Crossbeam between two posts 770 mm apart; a dispensing head runs along its front. Make 200 a year.

Datum: mid-length, mid-height, rail seat; "behind" is away from the head.
- Head: 13 kg, centre about 125 mm ahead; 195 N along the beam.
- Rails, 15 mm, at ±32 high, M4 every 60 mm to ±300; one needs a side stop.
- Head's arms pass 49.5 to 54 mm above and below the middle; from 38 ahead they widen to 61.
- Posts, from 37 ahead to 88 behind: M8 at ±48 high, 18 and 74 behind; 5 mm dowels at ±20, 4 behind.
- Motor behind, 56.4 square, 76 long, at +296: pilot 38.1, M4 on 47.14.
- Idler pin, 10 mm, at −296, moves ±6; M4 at ±13 high there and at −270.
- End stops: M4 at ±336, ±14 high.
- Rear cover: M3 at ±120 and ±360, ±52 high.
- Cables come in from the post at +385, through an opening 40 wide and 50 high, 46 behind and 23 below the middle.
- On top: cable chain, M4 at 294, 39 and 53 behind; its cables leave the beam at 345, 46 behind.
- Sensor lead at −321, 14 high.

An H section puts the rails in front of the web and the motor behind it. With an 8 mm web and a 76 mm motor, 84 of the 88 mm behind the seat is used. Behind the flanges' front edges the head's arms reach 54 mm, so the flanges start at 55 mm and, 4 mm thick, make the beam 118 mm high. They end 37 mm ahead, 1 mm short of where the arms widen.

The flanges alone give I = 2 × 125 × 4 × 57² = 3.25 million mm⁴, and 128 N at mid-span sags the beam 0.005 mm. Twist is weaker: 13 × 9.81 × 0.125 = 16 N m, which the flanges carry by bending opposite ways. It remains to be measured.

The section is constant, so I extrude it in 6063-T6. Four ports in the corners are tapped M8, 18 mm deep, for the posts. The rail seats and a 2 mm rib for one rail are skimmed. The rear lips are thicker for the cover's M3 threads, and a 36 × 30 mm window in the top flange lets the cables out to the chain.

The part in build123d (millimetres):

```python
"""Beam. x points down, so a height in the brief is -x here; y runs along the beam, and z points ahead from the rail seat."""

from build123d import *

PITCH = {3: 0.5, 4: 0.7, 5: 0.8, 6: 1, 8: 1.25}
CORE = {3: 2.5, 4: 3.3, 5: 4.2, 6: 5, 8: 6.8}
CLEAR = {3: 3.4, 4: 4.5, 5: 5.5, 6: 6.6, 8: 9}
LEAD_IN = 0.4
BASE_W = 770
DECK_L = 680
SIDE_X, END_Y = BASE_W / 2, DECK_L / 2
TRAVEL, OVERTRAVEL = 500, 3
REACH = TRAVEL / 2 + OVERTRAVEL
SLED_L = 120
BUFFER_L = 17
STOP_Y = REACH + SLED_L / 2 + BUFFER_L
FLOOR_T = 8
RAIL_W = 15
RAIL_PITCH = 60
RAIL_X = 32
SHOULDER = (3, 2)  # milled rib that the master rail is set against
RAIL_HOLES = [(s * RAIL_X, k * RAIL_PITCH) for s in (-1, 1) for k in range(-5, 6)]
PULLEY_Y = 296
MOTOR_HOLES = 47.14
MOTOR_PILOT = 38.1
TENSION_SCREW_X = 13
TENSION_PLAY = 12
LUG_Y = -PULLEY_Y + 26
SENSOR_LEAD_AT, LEAD_HOLE = (-14, -STOP_Y + 9), 7
UPRIGHT_D = 125
UPRIGHT_Y = END_Y - UPRIGHT_D
BEAM_H = 118
BEAM_FLANGE = 4
BEAM_LIP = 37
X_SEAT = UPRIGHT_Y + BEAM_LIP
BEAM_BACK = X_SEAT - END_Y
BEAM_PORTS, PORT_THREAD = [(s * 48, z) for s in (-1, 1) for z in (-18, -74)], 18
FRAME_DOWEL, BEAM_DOWEL_X = 5, 20
BACK_SCREWS = [(s * 52, y) for s in (-1, 1) for y in (-360, -120, 120, 360)]
X_STOP_SCREW = (14, 6)
WAY_Y = 298
WAY_X = 345
BEAM_WINDOW = (36, 30, 8)
CHAIN_END_X, CHAIN_BAR_X = 309, 15
CHAIN_SCREW_Y = 7
UP = (0, 0, 1)
DOWN = (0, 0, -1)
RIGHT = (1, 0, 0)
LEFT = (-1, 0, 0)
REAR = (0, 1, 0)
HANGING = (Align.CENTER, Align.CENTER, Align.MAX)
CUT = Mode.SUBTRACT


def seats(points, out):
    """A place at each point, with its z along out."""
    return [Plane(p, x_dir=REAR if abs(out[0]) > 0.9 else RIGHT, z_dir=out).location for p in points]


def grid(dx, dy, x=0, y=0):
    return [(x + i * dx / 2, y + j * dy / 2) for i in (-1, 1) for j in (-1, 1)]


def level(points, z):
    return [(x, y, z) for x, y in points]


def drill(points, out, d, depth, mouth=0):
    """Plain holes, with a 90 degree mouth of that diameter."""
    with Locations(*seats(points, out)):
        Cylinder(d / 2, depth, align=HANGING, mode=CUT)
        if mouth:
            Cone(0, mouth / 2, mouth / 2, align=HANGING, mode=CUT)


def pointed(points, out, d, depth, mouth=0):
    """Blind holes that end in the drill's point."""
    drill(points, out, d, depth, mouth)
    with Locations(*seats([Vector(p) - Vector(out) * depth for p in points], out)):
        Cone(0, d / 2, 0.3 * d, align=HANGING, mode=CUT)


def tap(points, out, m, grip):
    """Blind threads for screws that go in by grip."""
    drill(points, out, m, grip + 1.5 * PITCH[m])
    pointed(points, out, CORE[m], grip + 3.5 * PITCH[m])


def outline(corners):
    """A face through corners (u, v), or (u, v, radius) where they are rounded."""
    face = Face(Wire.make_polygon([c[:2] for c in corners]))
    for corner in corners:
        if len(corner) > 2:
            face = face.fillet_2d(corner[2], [face.vertices().sort_by_distance(corner[:2])[0]])
    return face if face.normal_at().Z > 0 else -face


def rail_shoulder(x, side):
    """The rib on that side of the rail at x. Of two rails only one has it; the other is lined up by running the head's carriage along."""
    with Locations((x + side * (RAIL_W + SHOULDER[0]) / 2, SHOULDER[1] / 2)):
        Rectangle(*SHOULDER)


def drive_holes():
    """The holes that rails, motor, idler and sensor lead need in the web."""
    tapped = RAIL_HOLES + grid(MOTOR_HOLES, MOTOR_HOLES, 0, PULLEY_Y) + [(s * TENSION_SCREW_X, y) for s in (-1, 1) for y in (-PULLEY_Y, LUG_Y)]
    drill(level(tapped, 0), UP, 4, FLOOR_T)
    drill([(0, PULLEY_Y, -FLOOR_T)], DOWN, MOTOR_PILOT + 0.1, FLOOR_T, MOTOR_PILOT + 1)
    drill([(*SENSOR_LEAD_AT, 0)], UP, LEAD_HOLE, FLOOR_T)
    extrude(Pos(0, -PULLEY_Y) * slot(TENSION_PLAY, 10.2), amount=-FLOOR_T, mode=CUT)


def slot(centres, width, rotation=90):
    with BuildSketch() as shape:
        SlotCenterToCenter(centres, width, rotation)
    return shape.sketch


def beam_section():
    """An H: rails in front of the web, motor and cables behind it."""
    half, inside = BEAM_H / 2, BEAM_H / 2 - BEAM_FLANGE
    with BuildSketch() as section:
        for s in (-1, 1):
            add(outline([(0, 0), (s * inside, 0, 3), (s * inside, BEAM_LIP, 1), (s * half, BEAM_LIP, 1.5), (s * half, BEAM_BACK, 1), (s * (inside - 7), BEAM_BACK, 1), (s * (inside - 7), BEAM_PORTS[1][1]),
                         (s * inside, BEAM_PORTS[1][1]), (s * inside, -FLOOR_T), (0, -FLOOR_T)]))
            with Locations((s * (inside - 3.5), -FLOOR_T - 5)):
                Rectangle(7, 10)
        rail_shoulder(RAIL_X, 1)
        with Locations(*BEAM_PORTS):
            Circle(7.5)
            Circle(CORE[8] / 2, mode=CUT)
    return section.sketch


def on_beam_top(x, y):
    return (-BEAM_H / 2, x, X_SEAT - y)


CHAIN_END_SCREWS = [(CHAIN_END_X - CHAIN_BAR_X, WAY_Y + s * CHAIN_SCREW_Y) for s in (-1, 1)]
X_STOP_SCREWS = grid(2 * X_STOP_SCREW[0], 2 * (STOP_Y + X_STOP_SCREW[1]))

section = Plane.XZ * beam_section()
with BuildPart() as beam:
    extrude(section, amount=SIDE_X, both=True)
    drive_holes()
    drill(level(X_STOP_SCREWS, 0), UP, CLEAR[4], FLOOR_T)
    tap(level(BACK_SCREWS, BEAM_BACK), DOWN, 3, 4.5)
    for end in (-1, 1):
        drill([(x, end * SIDE_X, z) for x, z in BEAM_PORTS], (0, end, 0), 8, PORT_THREAD)
        pointed([(s * BEAM_DOWEL_X, end * SIDE_X, -FLOOR_T / 2) for s in (-1, 1)], (0, end, 0), FRAME_DOWEL, 6.5, FRAME_DOWEL + 2 * LEAD_IN)
    drill([on_beam_top(*p) for p in CHAIN_END_SCREWS], LEFT, CLEAR[4], BEAM_FLANGE)
    with BuildSketch(Plane.YZ.offset(-BEAM_H / 2)):
        with Locations(on_beam_top(WAY_X, WAY_Y)[1:]):
            RectangleRounded(*BEAM_WINDOW)
    extrude(amount=BEAM_FLANGE, mode=CUT)

result = beam.part
```
